This plate joins the two arms of a small camera gimbal to its three rubber mounts; 1,500 are needed a year, as light as possible. Measured from the point on its underside below the pitch axis (x sideways, y rearward), the mounts sit at (±25, −5.2) and (0, 28.3), each with a neck for a 3.6 mm hole in a 1 mm web and a 5.4 mm flange below that must not stand proud. The left arm's foot has an M1.6 thread at (−17.6, 15.8) and a 1 mm pin at (−17.6, 13); the right one has threads at (12.2, 12.3) and (12.2, 16.3) and a pin at (13.1, 9.3). The axis lies 12.5 mm up: the camera sweeps a 17.3 mm radius round it from x = −12.6 to 8.2, and a 20 mm drum turns beyond that to x = 14.2. A knock puts 5.5 N on a front mount, up or down.

The drum's underside is 2.5 mm up, so a 2 mm plate clears it by at least 0.5 mm. I mill it from aluminium 6061-T6 sheet with the underside up, so that outline, recesses, countersinks and channels come from one set-up, and anodise it.

The outline is an open frame. Two legs run from the front mounts into side rails, and the cross bar starts at y = 16, where its upper edge is 19.1 mm from the axis, outside the camera's 17.3 mm. A tapering tail reaches the rear mount.

Channels 1.2 mm deep take out mass and leave 0.8 mm of web between full-height edges. The left rail is worst loaded at its channel's end: 5.5 N × 15.5 mm on a section modulus of 1.46 mm³ gives about 60 MPa, far below yield.

Each mount gets a 3.6 mm hole with a 5.5 mm recess 1 mm deep, and a chamfer where the rubber enters. The screw heads are countersunk flush.

The model, in FreeCAD:

```python
"""Base."""

import math

import FreeCAD as App
import Part
from FreeCAD import Vector

SCREW_D = 1.6
HOLE_PLAY = 0.2
SCREW_CLEAR = SCREW_D + HOLE_PLAY
SINK_D = 3.2
PIN_CLEAR = 1.05
SHORT_LEAD_IN = 0.2
BASE_T, SEAT_D, SEAT_HOLE, SEAT_RECESS_D, SEAT_RECESS_H = 2, 7, 3.6, 5.5, 1
DAMPER_X, FRONT_Y, REAR_Y = 25, -5.2, 28.3
DAMPERS = [(-DAMPER_X, FRONT_Y), (DAMPER_X, FRONT_Y), (0, REAR_Y)]
LEG_IN, LEG_OUT = (22, -5.9), (26.2, -2.9)  # where the edges of a front leg leave its seat
LEG_IN_ANGLE, LEG_OUT_ANGLE = 45, 50
LEFT_RAIL, RIGHT_RAIL = (-19.8, -15.5), (9.8, 14.6)
BAR_FRONT, BAR_REAR = 16, 20.4  # cross bar, behind the sweep of a camera up to 24 long
TAIL_ROOT, TAIL_NECK = 5, 2.2  # half widths of the rear leg
BASE_R = 1.6
CHANNEL_H, LEG_CHANNEL_W, BAR_CHANNEL_W, TAIL_CHANNEL_W = 1.2, 3.4, 2.5, 4.4
LEFT_MID, BAR_MID = sum(LEFT_RAIL) / 2, (BAR_FRONT + BAR_REAR) / 2
BASE_CHANNELS = [((-21.4, -1.5), (-18.2, 1.9), LEG_CHANNEL_W), ((21.4, -1.5), (14, 6.4), LEG_CHANNEL_W), ((LEFT_MID, 2), (LEFT_MID, 10.3), BAR_CHANNEL_W),
                 ((-14.4, BAR_MID), (8.6, BAR_MID), BAR_CHANNEL_W), ((0, 19.2), (0, 22.5), TAIL_CHANNEL_W)]
RING_X = -19
RING_T = 2.8
RING_MID = RING_X + RING_T / 2
MOTOR_FOOT_X = 12.2
MOTOR_PIN_X = 13.1
BASE_SCREWS = [(RING_MID, 15.8), (MOTOR_FOOT_X, 12.3), (MOTOR_FOOT_X, 16.3)]
BASE_PINS = [(RING_MID, 13), (MOTOR_PIN_X, 9.3)]


def corners(plate, where):
    """The plate's upright edges at which where(u, v) holds."""
    return [e for e in plate.Edges
            if e.BoundBox.ZLength > BASE_T / 2 and where(e.CenterOfMass.x, e.CenterOfMass.y)]


def base_plate():
    inward, outward = math.tan(math.radians(LEG_IN_ANGLE)), math.tan(math.radians(LEG_OUT_ANGLE))
    inner = lambda x: (x, LEG_IN[1] + (LEG_IN[0] - abs(x)) * inward)
    outer = lambda x: (x, LEG_OUT[1] + (LEG_OUT[0] - abs(x)) * outward)
    points = [inner(-LEG_IN[0]), inner(LEFT_RAIL[1]), (LEFT_RAIL[1], BAR_FRONT), (RIGHT_RAIL[0], BAR_FRONT), inner(RIGHT_RAIL[0]),
              inner(LEG_IN[0]), outer(LEG_OUT[0]), outer(RIGHT_RAIL[1]), (RIGHT_RAIL[1], BAR_REAR), (TAIL_ROOT, BAR_REAR),
              (TAIL_NECK, REAR_Y), (-TAIL_NECK, REAR_Y), (-TAIL_ROOT, BAR_REAR), (LEFT_RAIL[0], BAR_REAR), outer(LEFT_RAIL[0]),
              outer(-LEG_OUT[0])]
    outline = Part.makePolygon([Vector(x, y, 0) for x, y in points + points[:1]])
    plate = Part.Face(outline).extrude(Vector(0, 0, BASE_T))
    seats = []
    for x, y in DAMPERS:
        # the seam of each seat faces into the plate, where the fuse removes it
        seam = math.degrees(math.atan2(BAR_REAR - y, -x))
        seat = Part.makeCylinder(SEAT_D / 2, BASE_T, Vector(x, y, 0))
        seats.append(seat.rotated(Vector(x, y, 0), Vector(0, 0, 1), seam))
    plate = plate.multiFuse(seats).removeSplitter()
    on_seat = lambda u, v: any(abs(math.hypot(u - x, v - y) - SEAT_D / 2) < 0.01 and (abs(v - y) > 0.01) for x, y in DAMPERS)
    return plate.makeFillet(BASE_R, corners(plate, lambda u, v: on_seat(u, v) or abs(u) < LEG_IN[0] - 1 and v <= BAR_REAR + 0.01))


def base_channels():
    channels = []
    for start, end, width in BASE_CHANNELS:
        a, b = Vector(*start, 0), Vector(*end, 0)
        along = (b - a).normalize() * (width / 2)
        side = Vector(-along.y, along.x, 0)
        slot = Part.Wire([
            Part.LineSegment(a - side, b - side).toShape(),
            Part.Arc(b - side, b + along, b + side).toShape(),
            Part.LineSegment(b + side, a + side).toShape(),
            Part.Arc(a + side, a - along, a - side).toShape(),
        ])
        channels.append(Part.Face(slot).extrude(Vector(0, 0, CHANNEL_H)))
    return channels[0].multiFuse(channels[1:]).removeSplitter()


base = base_plate().cut(base_channels())

for x, y in DAMPERS:
    base = base.cut(Part.makeCylinder(SEAT_RECESS_D / 2, SEAT_RECESS_H, Vector(x, y, 0)))
    base = base.cut(Part.makeCylinder(SEAT_HOLE / 2, BASE_T + 2, Vector(x, y, -1)))
seat_edges = [e for e in base.Edges
              if isinstance(e.Curve, Part.Circle) and abs(2 * e.Curve.Radius - SEAT_HOLE) < 0.001
              and abs(e.CenterOfMass.z - SEAT_RECESS_H) < 0.001]
base = base.makeChamfer(SHORT_LEAD_IN, seat_edges)

sink_h = (SINK_D - SCREW_CLEAR) / 2  # 90 degree countersink
for x, y in BASE_SCREWS:
    base = base.cut(Part.makeCylinder(SCREW_CLEAR / 2, BASE_T + 2, Vector(x, y, -1)))
    base = base.cut(Part.makeCone(SINK_D / 2, SCREW_CLEAR / 2, sink_h, Vector(x, y, 0)))
for x, y in BASE_PINS:
    base = base.cut(Part.makeCylinder(PIN_CLEAR / 2, BASE_T + 2, Vector(x, y, -1)))

result = base.removeSplitter()
Part.show(result)
```
